A drinks machine keeps its chocolate powder in a lift-out canister; this is the body. Datum: the auger's axis at mid-depth, x right, y back, z up.

- Holds 2.1 kg of powder at 0.66 kg/l, and staff can see the level.
- Room: x −104 to 34, back to y 94, up to z 190 including a loose lid 2 mm thick. The shelf is at z −28.5.
- A separate foot closes the bottom. Its deck is at z 0, from x −32 to 30, with a trough 25 mm wide. Its end walls are half discs of 15.5 mm radius, starting at y ±78.8.
- An agitator turns about z 78.5, y 0, on two plugs of 14 mm that clip through walls up to 2.6 mm thick. The outer wall faces there are 129 mm apart, centred on x −35.
- Its wheel, 145 mm across, turns at x 0. A flexible bar sweeps the floor at x −87.5.
- All powder must reach the trough.
- 4,000 a year.

The powder needs 3.2 litres, so the body takes nearly all the room: 131.5 × 168 mm at the rim and 186.5 mm above the auger. With the foot's trough it holds 3.3 litres, of which the agitator takes up 0.1. A lid with its panel sunk 3 mm into the body would take up another 0.05, and 2.1 kg would just miss, by 0.03 litres or 20 g. So the lid's designer is asked for a flat panel, 2 mm thick, that lies on the rim and ends at z 188.5. That leaves 3.3 − 0.1 = 3.2 litres, or 2.11 kg when filled to the rim, which just meets the need. Clear copolyester shows the level. It is moulded with a 2.5 mm wall, which suits the plugs' grip; the front wall is thinner, 2.1 mm below its arched step, and the left wall thins to 1.5 mm where it meets the shelf.

The trough lies off to the right, so the floors differ. The short right one falls at 45°, the long left one at 39°. A steeper left floor would cost volume. The bar sweeps less than half of the left floor: it ends at least 25 mm short of the trough and misses the corners. There the powder must slide by itself, which a trial with it has to show before the mould is cut. Corners inside are rounded at least 1.2 mm, so powder doesn't lodge there.

The left wall runs on below its floor as a leg down to the shelf, because the foot supports only the right side. Arches in both end walls fit over the foot's half discs, and the seam is welded.

The four sides have 0.6° of draft toward the bottom, so the core pulls out through the open top. Side slides form the two 14 mm holes. A 0.6 mm chamfer on the rim leads the lid on.

The part in CadQuery (millimetres):

```python
"""Canister. x is measured from the body's middle, so the auger's axis lies at x 35, not 0; y and z are as in the brief."""

import math
import cadquery as cq

CORNER_R = 1.2
SHUT_OFF = 3.5  # lean of steel that shuts on steel
SHELF_TOP = 276.5
AUGER_X, AUGER_Z = 35, 305
CAN_W = 131.5
CAN_D = 168
CAN_H = 186.5
CAN_WALL = 2.5
CAN_DRAFT = 0.6
RIM_CHAMFER = 0.6  # leads the lid on, and clears the blend inside it
CAN_STAND = AUGER_Z - SHELF_TOP
SLOPE_LEFT, SLOPE_RIGHT = 39, 45  # the floors' angles
TROUGH_R, NOTCH_R, TROUGH_END = 12.5, 15.5, 78.8
BOW_Z, BOW_R, BOW_STEP = 71.5, 150, 0.4  # the arched step in the front wall
HUB_Z = 78.5
PLUG_D = 14


def tan(angle):
    return math.tan(math.radians(angle))


def sin(angle):
    return math.sin(math.radians(angle))


def mirrored(half):
    """A whole outline from its right half."""
    return [*half, *[(-x, y) for x, y in reversed(half) if x]]


def prism(points, plane, length):
    """A polygon, extruded both ways."""
    return cq.Workplane(plane).polyline(points).close().extrude(length, both=True)


def can_half(size, z):
    """Half the canister's outside at height z."""
    return size / 2 - (CAN_H - z) * tan(CAN_DRAFT)


def hopper(wall):
    """The canister's outside (wall 0) or the room in it."""
    w, d, skin = CAN_W / 2 - wall, CAN_D / 2 - wall, CAN_WALL - wall
    left = AUGER_X - TROUGH_R - 0.5 - skin / sin(SLOPE_LEFT)
    right = AUGER_X + TROUGH_R + 0.5 + skin / sin(SLOPE_RIGHT)
    body = prism([(left, 0), (right, 0), (70, (70 - right) * tan(SLOPE_RIGHT)), (70, CAN_H), (-70, CAN_H), (-70, (70 + left) * tan(SLOPE_LEFT))], "XZ", 90)
    if not wall:
        leg = prism([(-70, -CAN_STAND), (-62, -CAN_STAND), (-61.05, HUB_Z), (-70, HUB_Z)], "XZ", 76)  # the left leg
        side = prism([(-75, -CAN_STAND), (75, -CAN_STAND), (76, 0), (90, 0), (90, CAN_H), (-90, CAN_H), (-90, 0), (-76, 0)], "YZ", 72)
        body = body.union(leg).intersect(side)
    drafted = (
        cq.Workplane(cq.Plane((0, 0, CAN_H), (1, 0, 0), (0, 0, -1)))
        .placeSketch(cq.Sketch().rect(2 * w, 2 * d).vertices().fillet(7 - wall))
        .extrude(CAN_H + CAN_STAND, taper=CAN_DRAFT)
    )
    body = body.intersect(drafted)
    if wall:
        body = body.edges().filter(lambda e: 1 < e.Center().z < HUB_Z).fillet(CORNER_R)
    return body


def can_notches():
    """Arches at both ends, which the foot's end walls fill; their inner ends lean, since the mould shuts there."""
    arches = cq.Workplane("XZ", origin=(AUGER_X, 0, 0)).circle(NOTCH_R).extrude(90, both=True)
    return arches.cut(prism(mirrored([(TROUGH_END - 0.2 + z * tan(SHUT_OFF), z) for z in (-20, 20)]), "YZ", 60))


room = hopper(CAN_WALL)
outside = hopper(0)
bow = (
    cq.Workplane("XZ", origin=(0, -70, BOW_Z - BOW_R))
    .circle(BOW_R)
    .extrude(20)
    .intersect(prism([(-90, -1), (BOW_STEP - can_half(CAN_D, -1), -1), (BOW_STEP - can_half(CAN_D, HUB_Z), HUB_Z), (-90, HUB_Z)], "YZ", 70))
)
canister = outside.cut(bow).cut(room)
canister = canister.edges(cq.selectors.NearestToPointSelector((-61.2, 0, 64.1))).fillet(CORNER_R)  # under the floor, at the leg
canister = canister.faces(">Z").wires(cq.selectors.LengthNthSelector(-1)).edges().chamfer(RIM_CHAMFER)
canister = canister.cut(can_notches())
for x in (-70, 61):
    canister = canister.cut(cq.Workplane("YZ", origin=(x, 0, HUB_Z)).circle(PLUG_D / 2).extrude(9))

result = canister
```
